The motor of our hobby servo drives this wheel first. It is the fastest wheel in the train, at about 2,830 rpm, and the least loaded, with 9 N at the teeth when stalled. It runs in grease.

Zero is the bush face on which the wheel rests. The motor pinion has 9 teeth, module 0.3, 20°, shift +0.4. It lies 9.0 mm away and reaches from −0.5 to 1.5 mm. The case floor is at −0.3 mm and another turning wheel starts at 1.5 mm; keep 0.5 mm from that one. Fixed walls stand 8.2 mm from the axis. The wheel is pressed onto a hard pinion whose teeth, 11 of module 0.3 with shift +0.4, are cut down there to 3.5 mm over their tips. We need 100,000 a year.

With only 9 N on the teeth, strength is easy: at 1 mm width the root sees about 3.5 x 9 / (1 x 0.3) = 105 MPa. Brass carries that, cuts cleanly at this fine pitch and needs no heat treatment. The wheel is turned from bar, broached and hobbed.

Centres of 9.0 mm at module 0.3 leave 51 teeth. They have a shift of −0.4 to match the pinion and are thinned by 0.05 mm, so that the fast mesh does not bind. Over its tips the wheel measures 15.66 mm, which leaves almost 0.4 mm to the walls.

The 1 mm thickness is what remains under the next wheel with its 0.5 mm gap. A plain hole would have to hold by friction over that short length. The hole therefore has teeth that match the pinion's, 0.03 mm tight on the diameter.

The part in build123d (millimetres):

```python
"""First wheel."""

from math import acos, cos, degrees, pi, radians, sin, tan
from typing import NamedTuple
from build123d import *

PRESSURE_ANGLE = 20


class Gear(NamedTuple):
    """An involute spur gear: shift in modules, backlash in mm."""

    module: float
    teeth: int
    shift: float
    backlash: float = 0

    @property
    def tip_d(self):
        return self.module * (self.teeth + 2 + 2 * self.shift)

    @property
    def root_d(self):
        return self.module * (self.teeth - 2.5 + 2 * self.shift)

    def half_tooth(self, radius):
        """Half the angle that a tooth takes up at this radius."""
        alpha, pitch_d = radians(PRESSURE_ANGLE), self.module * self.teeth
        there = acos(min(pitch_d * cos(alpha) / 2 / radius, 1))
        thickness = self.module * (pi / 2 + 2 * self.shift * tan(alpha)) - self.backlash
        return degrees(thickness / pitch_d + tan(alpha) - alpha - tan(there) + there)


ROOT_ROUND = 0.35  # height of the round root, in modules
SHIFT = 0.4  # keeps the small pinions free of undercut; the wheels carry the backlash
WHEEL_1 = Gear(0.3, 51, -SHIFT, 0.05)
PINION_1 = Gear(0.3, 11, SHIFT)
WHEEL_1_T = 1
STUB_1_D = 3.5
STUB_PRESS, STUB_ROOT_GAP = 0.03, 0.03  # tight on the diameter, clear of the roots


def polar(radius, angle):
    return radius * cos(radians(angle)), radius * sin(radians(angle))


def toothed(gear, tip_d=None):
    """Outline of a gear with rounded roots and a tooth on +x."""
    tip, root, pitch = (tip_d or gear.tip_d) / 2, gear.root_d / 2, 360 / gear.teeth
    start = max(root + ROOT_ROUND * gear.module, gear.module * gear.teeth * cos(radians(PRESSURE_ANGLE)) / 2)
    radii = [start + (tip - start) * (k / 4) ** 1.5 for k in range(5)]
    rising, falling = ([polar(r, side * gear.half_tooth(r)) for r in radii] for side in (-1, 1))
    with BuildLine() as tooth:
        Spline(rising)
        ThreePointArc(rising[-1], (tip, 0), falling[-1])
        Spline(falling[::-1])
        ThreePointArc(falling[0], polar(root, pitch / 2), polar(start, pitch - gear.half_tooth(start)))
    with BuildSketch() as outline:
        add(Face(Wire([edge.rotate(Axis.Z, k * pitch) for k in range(gear.teeth) for edge in tooth.edges()])))
    return outline.sketch


def stub_hole(pinion, stub_d):
    """Corners of the broached hole that grips a pinion's shortened teeth."""
    outer, inner = (stub_d - STUB_PRESS) / 2, pinion.root_d / 2 + ROOT_ROUND * pinion.module
    flank = [(r, pinion.half_tooth(r)) for r in (inner, (inner + outer) / 2, outer)]
    land = [(outer, k * flank[-1][1] / 2) for k in (-1, 0, 1)]
    tooth = [(r, -a) for r, a in flank] + land + flank[::-1] + [(pinion.root_d / 2 + STUB_ROOT_GAP, 180 / pinion.teeth)]
    return [polar(r, k * 360 / pinion.teeth + a) for k in range(pinion.teeth) for r, a in tooth]


gear = WHEEL_1
thickness = WHEEL_1_T
pinion = PINION_1
stub_d = STUB_1_D

with BuildPart() as wheel:
    with BuildSketch():
        add(toothed(gear))
        Polygon(*stub_hole(pinion, stub_d), align=None, mode=Mode.SUBTRACT)
    extrude(amount=thickness)

result = wheel.part
```
